Drive-end shield of a flange-mounted servo motor. Datum: flange face on the shaft axis, positive to the rear.
- Machine: spigot 180 j6, 4 mm ahead; four 14 mm holes on a 215 mm circle, on the diagonals; bolts need access from behind.
- Bearing 35 x 80 x 21 at 15 to 36, held by a circlip DIN 472 80 x 2.5 behind it. Shaft seal 52 x 7 at 2.5 to 9.5.
- Motor housing: front face at 60, its outline a circle of 186 with the corners of a 162 mm square, clipped by 12, and a strip 78 wide on top; bore 172 and 9 deep, O-ring 168 x 2. Four M8 screws come from behind at ±69, ±69, each pulling up to 17 kN. A 4 mm dowel projects 5 mm at 36 right (seen from the rear), 87 up.
- Eye bolt DIN 580 M10 on top, at 28.
- The winding begins at 73.
- Loads: 2,050 N across the bearing; 42 kg of motor centred 220 behind the datum.
- IP65. 3,000 a year.

The shield joins a wide flange to a bearing seat and four screw lugs, with hollows between them. That is a casting, and 3,000 a year pays for a metal mould: A356, gravity die cast, then turned and drilled.

The flange is 188 mm square and 13 thick. Behind it the body draws in to a neck of 87 mm radius and widens again to the lugs at 47, which leaves 34 mm behind the flange for the bolts. The lugs are 13 thick, all threaded: 17,000 / (π x 8 x 13 x 0.75) = 69 MPa of shear in the thread.

A dish in the front, its floor 20 behind the flange face, and a hollow behind it leave a web of 6 to 7 at that floor, so no thick mass of metal is left there. A solid post runs inward under the eye bolt's thread, which is deeper than the neck's wall.

Bearing seat, seal seat and both spigots are turned. The O-ring's groove lies in the rear spigot, inside the M8 screws, so their threads need no seal.

The model, in build123d:

```python
"""Flange shield."""

from functools import cache
from math import radians, tan
from build123d import *

PITCH = {3: 0.5, 4: 0.7, 5: 0.8, 6: 1, 8: 1.25, 10: 1.5, 12: 1.75}
TAP_DRILL = {3: 2.5, 4: 3.3, 5: 4.2, 6: 5, 8: 6.8, 10: 8.5, 12: 10.2}
DRILL_POINT = 140
CAST_DRAFT, CAST_STOCK = 1.5, 2
SPIGOT_PLAY = 0.07
O_GROOVE_W = 2.65
O_GROOVE_DEPTH = 1.6
EDGE_BREAK = 0.4  # on the shield's cut edges that a hand meets
FLANGE_W, FLANGE_T, FLANGE_CLIP = 188, 13, 17
SPIGOT_D, SPIGOT_H, BOLT_CIRCLE, BOLT_HOLE = 180, 4, 215, 14
DISH_R, DISH_DEPTH, SEAL_BOSS_R, SEAL_BOSS_AT = 83, 20, 34, 2
NECK_R, LUG_AT = 87, 47
EYE_AT = 28
EYE_BOSS_W = 42
EYE_THREAD = 10
EYE_SUNK = 3
SEAL_D, SEAL_W, SEAL_AT = 52, 7, 2.5  # radial shaft seal DIN 3760, 35 x 52 x 7
FRONT_BEARING, FRONT_BEARING_AT = (35, 80, 21), 15  # 6307, the locating bearing
BORE_CLIP_GROOVE = 83.5
BORE_CLIP_SLOT = 2.65
FRONT_BOSS_R, FRONT_BOSS_END = 47, 43
HOUSING_AT = 60
BODY_R, CORNER_W, CORNER_CLIP = 93, 162, 12
STRIP_W, STRIP_FOOT_W = 78, 87
TIE = 8
TIE_XY = 69
SEAT_D = 172
SHIELD_SPIGOT_L = 8
DOWEL_XY = (36, 87)
DOWEL_ROOM = (4.1, 6.5)
CORNERS = [(1, 1), (-1, 1), (-1, -1), (1, -1)]


def outline(points, plane=Plane.XY):
    """A closed outline; a third number rounds that corner."""
    with BuildSketch(plane) as sketch:
        with BuildLine():
            Polyline([p[:2] for p in points], close=True)
        make_face()
        for p in points:
            if len(p) > 2:
                fillet(sketch.vertices().sort_by_distance((*p[:2], 0))[0], p[2])
    return sketch.sketch


def section(points):
    """Half a section of (radius, z), to be revolved about Z."""
    return outline(points, Plane.XZ)


def ring_section(bore, outside, z0, z1, edge=0.0):
    a, b = bore / 2, outside / 2
    if not edge:
        return section([(a, z0), (b, z0), (b, z1), (a, z1)])
    return section([(a + edge, z0), (b - edge, z0), (b, z0 + edge), (b, z1 - edge), (b - edge, z1), (a + edge, z1), (a, z1 - edge), (a, z0 + edge)])


def four_corners(points):
    """The points of one corner, mirrored into a whole outline."""
    return [(sx * x, sy * y, *r) for sx, sy in CORNERS for x, y, *r in points[::sx * sy]]


def clipped_square(width, clip):
    return four_corners([(width / 2, width / 2 - clip), (width / 2 - clip, width / 2)])


def drill_depth(thread, depth):
    return depth + 3 * PITCH[thread]


@cache
def tapped_hole(thread, depth):
    """A blind thread down from z = 0, with its core hole and the drill's point."""
    core, deep = TAP_DRILL[thread] / 2, drill_depth(thread, depth)
    with BuildPart() as hole:
        revolve(section([(0, 0), (thread / 2, 0), (thread / 2, -depth), (core, -depth), (core, -deep), (0, -deep - core / tan(radians(DRILL_POINT / 2)))]), Axis.Z)
    return hole.part


def face_at(part, z):
    """The largest flat face at that height."""
    return part.faces().filter_by(Plane.XY).filter_by_position(Axis.Z, z - 0.01, z + 0.01).sort_by(SortBy.AREA)[-1]


def top_face(station):
    """A place on the top strip, with z pointing up."""
    return Location((0, BODY_R, station), (-90, 0, 0))


def body_outline():
    """The outline shared with the housing: a round body, four corners and the strip on top."""
    with BuildSketch() as sketch:
        Circle(BODY_R - 0.2)
        Polygon(*clipped_square(CORNER_W, CORNER_CLIP), align=None)
        add(outline([(STRIP_FOOT_W / 2, CORNER_W / 2), (STRIP_W / 2, BODY_R), (-STRIP_W / 2, BODY_R), (-STRIP_FOOT_W / 2, CORNER_W / 2)]))
        fillet(sketch.vertices(), 1.5)
    return sketch.sketch


def spigot_groove(d, z):
    return ring_section(d - 2 * O_GROOVE_DEPTH, d + 2, z - O_GROOVE_W / 2, z + O_GROOVE_W / 2)


SHIELD_SPIGOT_R = (SEAT_D - SPIGOT_PLAY) / 2
FRONT_SPIGOT_END = HOUSING_AT + SHIELD_SPIGOT_L
FRONT_O_RING_AT = HOUSING_AT + 3.5
EYE_SPOT_D, EYE_THREAD_L, EYE_BOSS_UNDER = 26, 19.5, 0.1
BORE_CLIP_AT = FRONT_BEARING_AT + FRONT_BEARING[2]
FLANGE_FRONT = [(DISH_R - 3, -SPIGOT_H), (SPIGOT_D / 2 - 0.8, -SPIGOT_H), (SPIGOT_D / 2, 0.8 - SPIGOT_H), (SPIGOT_D / 2, 0), (126, 0)]
FLANGE_REAR = [(78, FRONT_SPIGOT_END), (SHIELD_SPIGOT_R - 0.8, FRONT_SPIGOT_END), (SHIELD_SPIGOT_R, FRONT_SPIGOT_END - 1.5), (SHIELD_SPIGOT_R, HOUSING_AT), (110, HOUSING_AT)]
BEARING_BORE = [(FRONT_BEARING[1] / 2 + 1, FRONT_BOSS_END), (FRONT_BEARING[1] / 2, FRONT_BOSS_END - 1), (FRONT_BEARING[1] / 2, FRONT_BEARING_AT),
                (35, FRONT_BEARING_AT), (35, FRONT_BEARING_AT - 3.5), (SEAL_D / 2 - 1.5, FRONT_BEARING_AT - 3.5)]
SEAL_BORE = [(SEAL_D / 2 + 0.5, SEAL_BOSS_AT), (SEAL_D / 2, SEAL_BOSS_AT + 1), (SEAL_D / 2, SEAL_AT + SEAL_W), (SEAL_D / 2 - 1.5, SEAL_AT + SEAL_W),
             (SEAL_D / 2 - 1.5, FRONT_BEARING_AT - 3.5)]
SEAL_BOSS_EDGE = [(SEAL_BOSS_R - 0.5, SEAL_BOSS_AT), (SEAL_BOSS_R + 0.4, SEAL_BOSS_AT + 0.9)]  # an edge break that runs out in the boss's fillet


def flange_outline():
    return outline([(*p, 2) for p in clipped_square(FLANGE_W, FLANGE_CLIP)])


@cache
def flange_casting():
    front, back, end = -SPIGOT_H - CAST_STOCK, HOUSING_AT + CAST_STOCK, FRONT_SPIGOT_END + CAST_STOCK
    with BuildPart() as hollow:  # the room behind the dish
        revolve(section([(0, FRONT_BEARING_AT + CAST_STOCK), (37, FRONT_BEARING_AT + CAST_STOCK, 3), (38, FRONT_BOSS_END + CAST_STOCK), (FRONT_BOSS_R, FRONT_BOSS_END + CAST_STOCK),
                         (FRONT_BOSS_R + 1, 12, 3), (63, DISH_DEPTH + 6, 8), (80.5, DISH_DEPTH + 7, 5), (82, end), (82, end + 1), (0, end + 1)]), Axis.Z)
        with BuildSketch(Plane.XY.offset(DISH_DEPTH)):
            with Locations((0, 76)):
                SlotOverall(40, 21, rotation=90)
        extrude(amount=EYE_AT + 10 - DISH_DEPTH, taper=2, mode=Mode.SUBTRACT)
    with BuildPart() as gussets:
        revolve(section([(80, LUG_AT - 8), (BODY_R - 2.2, LUG_AT - 8), (BODY_R - 1, LUG_AT - 0.3, 5), (BODY_R + 6, LUG_AT + 0.1), (BODY_R + 6, LUG_AT + 1), (80, LUG_AT + 1)]), Axis.Z)
        extrude(Plane.XY.offset(LUG_AT + 0.5) * outline(clipped_square(CORNER_W - 1, CORNER_CLIP)), -12, mode=Mode.INTERSECT)
    with BuildPart() as casting:
        extrude(Plane.XY.offset(FLANGE_T) * flange_outline(), -FLANGE_T - CAST_STOCK, taper=CAST_DRAFT)
        extrude(Plane.XY.offset(LUG_AT) * body_outline(), back - LUG_AT, taper=CAST_DRAFT)
        revolve(section([(0, front), (SPIGOT_D / 2 + 1.4, front), (SPIGOT_D / 2 + 1.6, -CAST_STOCK, 1.6), (SPIGOT_D / 2 + 3.4, -CAST_STOCK), (SPIGOT_D / 2 + 2, FLANGE_T), (NECK_R, FLANGE_T, 3),
                         (BODY_R - 1, LUG_AT), (BODY_R - 2, back), (SEAT_D / 2 + 2.2, back, 2), (SEAT_D / 2 + 1.8, end), (0, end)]), Axis.Z)
        add(gussets.part)
        with BuildSketch(Plane.XZ.offset(EYE_BOSS_UNDER - BODY_R)):
            with Locations((0, EYE_AT + 3)):
                Circle(EYE_BOSS_W / 2)
                Rectangle(EYE_BOSS_W, LUG_AT + 2 - EYE_AT - 3, align=(Align.CENTER, Align.MIN))
        extrude(amount=12)
        revolve(section([(0, front - 1), (DISH_R + 0.3, front - 1), (DISH_R - 2.5, DISH_DEPTH, 8), (66, DISH_DEPTH, 6), (57, 7, 22), (SEAL_BOSS_R + 0.2, SEAL_BOSS_AT + 1.5, 1.6),
                         (SEAL_BOSS_R - 0.5, SEAL_BOSS_AT - CAST_STOCK), (22.5, SEAL_BOSS_AT - CAST_STOCK), (22, FRONT_BEARING_AT + 3), (0, FRONT_BEARING_AT + 3)]), Axis.Z, mode=Mode.SUBTRACT)
        add(hollow.part, mode=Mode.SUBTRACT)
    return casting.part


with BuildPart() as shield:
    add(flange_casting())
    revolve(section([*FLANGE_FRONT, (126, -10), (DISH_R - 3, -10)]), Axis.Z, mode=Mode.SUBTRACT)
    revolve(section([*FLANGE_REAR, (110, 75), (78, 75)]), Axis.Z, mode=Mode.SUBTRACT)
    revolve(spigot_groove(SEAT_D, FRONT_O_RING_AT), Axis.Z, mode=Mode.SUBTRACT)
    revolve(section([(0, 50), (FRONT_BOSS_R + 2, 50), (FRONT_BOSS_R + 2, FRONT_BOSS_END), *BEARING_BORE[:-1], *SEAL_BORE[::-1],
                     *SEAL_BOSS_EDGE, (SEAL_BOSS_R + 2, SEAL_BOSS_AT), (SEAL_BOSS_R + 2, -5), (0, -5)]), Axis.Z, mode=Mode.SUBTRACT)
    revolve(ring_section(70, BORE_CLIP_GROOVE, BORE_CLIP_AT, BORE_CLIP_AT + BORE_CLIP_SLOT), Axis.Z, mode=Mode.SUBTRACT)
    with Locations((0, 0, FLANGE_T / 2)), PolarLocations(BOLT_CIRCLE / 2, 4, 45):
        Cylinder(BOLT_HOLE / 2, FLANGE_T + 2, mode=Mode.SUBTRACT)
    with Locations((0, 0, HOUSING_AT - 7)), GridLocations(2 * TIE_XY, 2 * TIE_XY, 2, 2):
        Cylinder(TIE / 2, 18, mode=Mode.SUBTRACT)
    with Locations((*DOWEL_XY, HOUSING_AT)):
        Hole(DOWEL_ROOM[0] / 2, DOWEL_ROOM[1])
    with Locations(top_face(EYE_AT) * Pos(0, 0, -EYE_SUNK)):
        Cylinder(EYE_SPOT_D / 2, 10, align=(Align.CENTER, Align.CENTER, Align.MIN), mode=Mode.SUBTRACT)
        add(tapped_hole(EYE_THREAD, EYE_THREAD_L), mode=Mode.SUBTRACT)
    rims = [*(face_at(shield, z).outer_wire() for z in (0, HOUSING_AT)), *face_at(shield, -SPIGOT_H).inner_wires()]
    circles = shield.edges().filter_by(GeomType.CIRCLE)
    bolt_holes = circles.filter_by(lambda edge: abs(edge.radius - BOLT_HOLE / 2) < 0.01)
    eye_seat = circles.filter_by(lambda edge: abs(edge.radius - EYE_SPOT_D / 2) < 0.01).group_by(Axis.Y)[-1]
    chamfer([*(edge for rim in rims for edge in rim.edges()), *bolt_holes, *eye_seat], EDGE_BREAK)

result = shield.part
```
